On a badge reel this piece joins the stopper at the cord's end to the strap that holds the card.

- Stopper: a 7 mm ball with a 2.2 mm hole straight through its centre, square to the cord. The hole's mouths widen to 3.6 mm over the last 0.8 mm, which leaves 4.5 mm straight between them.
- Strap: hangs by a metal eyelet with a 4 mm bore and a 6.5 mm rim, 1.6 mm thick.
- Both neighbours are finished before this piece is fitted, and it has to stay on for good.
- It swings on the ball, and the strap swings on it. The strap should hang centred under the cord.
- Load: 20 N straight down, without lasting bend.
- Ball centre to eyelet centre: up to 20 mm.
- Handled daily with damp hands.
- 500,000 a year.

The piece must open to pass a closed eyelet and a closed hole, then stay shut. Mild steel wire does this: it bends without springing far back. S235 wire of 1.4 mm is bent on a wire former and barrel plated with nickel.

The shape is a triangle, 12.9 mm long and 12.2 mm wide outside. Its top side is split in the middle. The two ends enter the ball from either side and are squeezed until 0.4 mm apart, so neither can slip out. 

The sides slope in by 26° to a rounded apex, where the eyelet slides to the middle by itself.

Under 20 N each end carries 10 N at the edge of the straight hole, 3.2 mm from the outermost bend. That gives 32 N mm / 0.269 mm³ = 119 MPa, or about 150 MPa with the curvature, against a yield of 235 MPa.

The part in CadQuery (millimetres):

```python
"""Link."""

from math import cos, radians, sin
import cadquery as cq

WIRE_D = 1.4
LINK_HALF, LINK_GAP, LINK_R, APEX_R, LINK_SLANT = 3, 0.4, 2.4, 2, 26
LINK_LEG = (LINK_HALF + (LINK_R - APEX_R) * cos(radians(LINK_SLANT))) / sin(radians(LINK_SLANT))

# Ends of the slanted leg on the +Y side, and the lowest point of the centre line
top_y = LINK_HALF + LINK_R * cos(radians(LINK_SLANT))
top_z = -LINK_R * (1 + sin(radians(LINK_SLANT)))
low_y = APEX_R * cos(radians(LINK_SLANT))
low_z = top_z - LINK_LEG * cos(radians(LINK_SLANT))
apex_z = low_z - APEX_R * (1 - sin(radians(LINK_SLANT)))

line = (
    cq.Workplane("YZ")
    .moveTo(LINK_GAP / 2, 0)
    .lineTo(LINK_HALF, 0)
    .tangentArcPoint((top_y, top_z), relative=False)
    .lineTo(low_y, low_z)
    .threePointArc((0, apex_z), (-low_y, low_z))
    .lineTo(-top_y, top_z)
    .tangentArcPoint((-LINK_HALF, 0), relative=False)
    .lineTo(-LINK_GAP / 2, 0)
    .wire()
)

link = cq.Workplane("ZX").workplane(offset=LINK_GAP / 2).circle(WIRE_D / 2).sweep(line)

result = link
```
